- Carries a prosthetic thumb on the palm's chassis and lets it swing 68° by hand.
- Datums: the chassis face, and the lower thrust face of the thumb bracket (height 0). The swing axis is upright, 12 mm off the face.
- Swing shaft: 3 mm. Bracket: 14.4 mm over its flanges, then 0.2 mm play and a 2.2 mm detent plate bonded above.
- The bracket's M8 plunger hangs 1.6 mm below height 0, 7.8 mm from the axis, and swings with it: from 3° toward the screws to 65° away from them, measured from straight off the face.
- Chassis, 8.7 mm beside the axis: M2.5 threads at heights 3.4 and 13.1 mm; 2.5 mm dowel holes at −0.6 and 17.3 mm. Screws enter from the palm side.
- End stops, from the axis: a 2 mm pin, 8.1 mm away from the screws and 3.2 mm toward the face; an M3 set screw at height 7.9 mm, meeting the bracket 5.5 mm toward the screws and 4.2 mm away from the face.
- Just above the screws, the closed thumb passes 21 mm from the face.
- Load: 40 N at the thumb tip, 4.6 N m here.
- 500 a year.

The thumb's moment has to pass through two thin lugs, so the yoke is milled from 7075 aluminium, in one piece so that both shaft holes are reamed in line.

The gap between the lugs is 16.8 mm: bracket, play and detent plate. The lower lug is 3.5 mm thick and the upper 3.0 mm. Their middles are 20 mm apart, so 4.6 N m puts about 230 N on each, or 26 MPa on the upper shaft hole. The lower lug is cut away where the plunger's tail swings.

A 5.5 mm web beside the axis joins the lugs and holds both screws. It ends 20 mm from the chassis face, just short of the closed thumb, with a flat at 19 mm for the screw heads. Dowels near the web's ends place the yoke and take shear, so the screws only clamp.

The stop pin passes through both lugs. The set screw's thread crosses the web between the two screws.

CAD program (build123d, mm):

```python
"""Thumb yoke. The chassis face is at y = -13, the swing axis at x = 15.5, y = -25, and height 0 at z = 14.1."""

import math
from collections import namedtuple
from build123d import *

Bore = namedtuple("Bore", "at along d depth kind thread pitch", defaults=("drill", 0, 0))
DOWN = (0, 0, -1)
BACK = (0, 1, 0)
FRONT = (0, -1, 0)
COARSE = {2: 0.4, 2.5: 0.45, 3: 0.5, 4: 0.7, 6: 1, 8: 1.25}


def tapped(at, along, d, thread, depth=None, pitch=None):
    pitch = pitch or COARSE[d]
    return Bore(at, along, d, depth or thread + 2 * pitch, "tap", thread, pitch)


def spot(frame, x=0, y=0, z=0):
    return tuple((frame * Pos(x, y, z)).position)


def way(frame, direction):
    return tuple(Vector(spot(frame, *direction)) - frame.position)


PIVOT_D = 3
DOWEL_D = 2
FLANGE_T = 0.5
ROOT_HALF = 5.3
LOCATOR_D, LOCATOR_L, LOCATOR_OUT = 2.5, 6, 2  # the dowels' diameter and length, and how far they stand out of the yoke
CHASSIS_FRONT = -13
SWING_AT, OPPOSED, SWING_RANGE = (15.5, -25), 11, 68
TRIPOD = -14
LATERAL = TRIPOD + SWING_RANGE
SWING = Pos(*SWING_AT) * Rot(0, 0, 180 + OPPOSED)
BRACKET_Z, YOKE_Z, YOKE_WEB = (14.6, 28), (10.6, 33.9), (4, 9.5)
THRUST_GAP, STOP_R, ADJUSTER = 0.2, 6, (4.5, 22)  # the gap holds the bracket's end play and the detent plate's bond line
DETENT_R = 7.8
DETENT_T = 2.2
YOKE_SCREWS = [(6.8, 17.5), (6.8, 27.2)]
YOKE_DOWELS = [(6.8, 13.5), (6.8, 31.4)]
YOKE_SCREW_SEAT = -32  # the flat under their heads
YOKE_NOSE = -33  # the web ends short of the frame of the opposed thumb, closed to its stop


def belt(*wheels):
    """The face inside a belt that runs anticlockwise round (x, y, r); a negative r is a hollow, 0 a corner."""
    runs = []
    for (x0, y0, r0), (x1, y1, r1) in zip(wheels, wheels[1:] + wheels[:1]):
        out = math.atan2(y1 - y0, x1 - x0) - math.acos((r0 - r1) / math.hypot(x1 - x0, y1 - y0))
        normal = Vector(math.cos(out), math.sin(out))
        runs.append((Vector(x0, y0) + normal * r0, Vector(x1, y1) + normal * r1))
    edges = []
    for (a, b), (c, _) in zip(runs, runs[1:] + runs[:1]):
        edges.append(Edge.make_line(a, b))
        if (c - b).length > 1e-6:
            edges.append(Edge.make_tangent_arc(b, b - a, c))
    return Face(Wire(edges))


def outline(*corners):
    """The face inside anticlockwise corners (x, y) or (x, y, fillet radius)."""
    wheels = []
    for before, (x, y, *r), after in zip(corners[-1:] + corners[:-1], corners, corners[1:] + corners[:1]):
        here, r = Vector(x, y), sum(r)
        a, b = (Vector(before[:2]) - here).normalized(), (Vector(after[:2]) - here).normalized()
        centre = here + (a + b) * (r / a.cross(b).length) if r else here
        wheels.append((centre.X, centre.Y, math.copysign(r, b.cross(a).Z)))
    return belt(*wheels)


def hole_solid(h):
    r, core = h.d / 2, (h.d - h.pitch) / 2
    flank = {"flat": [(r, h.depth), (0, h.depth)], "cone": [(0, r)],
             "ream": [(r, h.depth), (r - 0.1, h.depth), (r - 0.1, h.depth + 0.5), (0, h.depth + 0.5 + 0.6 * (r - 0.1))],
             "tap": [(r, h.thread), (core, h.thread), (core, h.depth), (0, h.depth + 0.6 * core)]}.get(h.kind, [(r, h.depth), (0, h.depth + 0.6 * r)])
    half = Face(Wire.make_polygon([(x, 0, z) for x, z in [(0, -0.5), (r, -0.5), (r, 0), *flank]]))
    return Plane(h.at, z_dir=h.along) * Solid.revolve(half, 360, Axis.Z).clean()


def drill(holes):
    for h in holes:
        add(hole_solid(h), mode=Mode.SUBTRACT)


DETENT_Z = BRACKET_Z[1] + FLANGE_T + THRUST_GAP
YOKE_GAP = (BRACKET_Z[0] - FLANGE_T, DETENT_Z + DETENT_T)
DETENTS = [spot(SWING * Rot(0, 0, swing), 0, DETENT_R)[:2] for swing in (TRIPOD, LATERAL)]
STOP_AT = spot(SWING * Rot(0, 0, LATERAL), -ROOT_HALF - DOWEL_D / 2, STOP_R)[:2]
ADJUSTER_TIP = SWING * Rot(0, 0, TRIPOD) * Pos(ROOT_HALF, *ADJUSTER) * Rot(0, 90, 0)
YOKE_H = YOKE_Z[1] - YOKE_Z[0]
YOKE_HOLES = [Bore((*SWING_AT, YOKE_Z[1]), DOWN, PIVOT_D, YOKE_H + 0.5, "ream"), Bore((*STOP_AT, YOKE_Z[1]), DOWN, DOWEL_D, YOKE_H + 0.3, "ream")]
YOKE_SCREW_HOLES = [Bore((x, YOKE_SCREW_SEAT, z), BACK, 2.7, CHASSIS_FRONT - YOKE_SCREW_SEAT + 0.3) for x, z in YOKE_SCREWS]
YOKE_SIDE_HOLES = [tapped(spot(ADJUSTER_TIP, z=7.5), way(ADJUSTER_TIP, DOWN), 3, 8),
                   *(Bore((x, CHASSIS_FRONT, z), FRONT, LOCATOR_D, LOCATOR_L - LOCATOR_OUT, "ream") for x, z in YOKE_DOWELS)]


def yoke_outline():
    return belt((YOKE_WEB[0], CHASSIS_FRONT, 0), (YOKE_WEB[0] + 1.5, YOKE_NOSE + 1.5, 1.5), (*SWING_AT, 9), (*STOP_AT, 2.4), (STOP_AT[0] + 1, CHASSIS_FRONT, 0))


def plunger_way():
    """Where the plunger's tail swings past the lower lug."""
    x, y = SWING_AT
    return belt((*DETENTS[0], 4.3), (x - 4.3, y - 20, 0), (x + 20, y - 20, 0), (x + 20, y + 1, 0), (*DETENTS[-1], 4.3), (x, y, -3.45))


def yoke_screw_seat():
    """The flat on the web's nose, between the lugs."""
    (left, right), (low, high) = YOKE_WEB, YOKE_GAP
    return Plane.XZ.offset(-YOKE_SCREW_SEAT) * outline((left - 10, low), (right + 10, low), (right + 10, high), (left - 10, high))


with BuildPart() as p:
    extrude(Pos(0, 0, YOKE_Z[0]) * yoke_outline(), YOKE_H)
    with Locations((YOKE_WEB[1], SWING_AT[1], YOKE_GAP[0])):
        Box(30, 30, YOKE_GAP[1] - YOKE_GAP[0], align=(Align.MIN, Align.CENTER, Align.MIN), mode=Mode.SUBTRACT)
    extrude(plunger_way(), YOKE_GAP[0] + 1, mode=Mode.SUBTRACT)
    extrude(yoke_screw_seat(), 5, dir=FRONT, mode=Mode.SUBTRACT)
    drill(YOKE_HOLES + YOKE_SCREW_HOLES + YOKE_SIDE_HOLES)

result = p.part
```
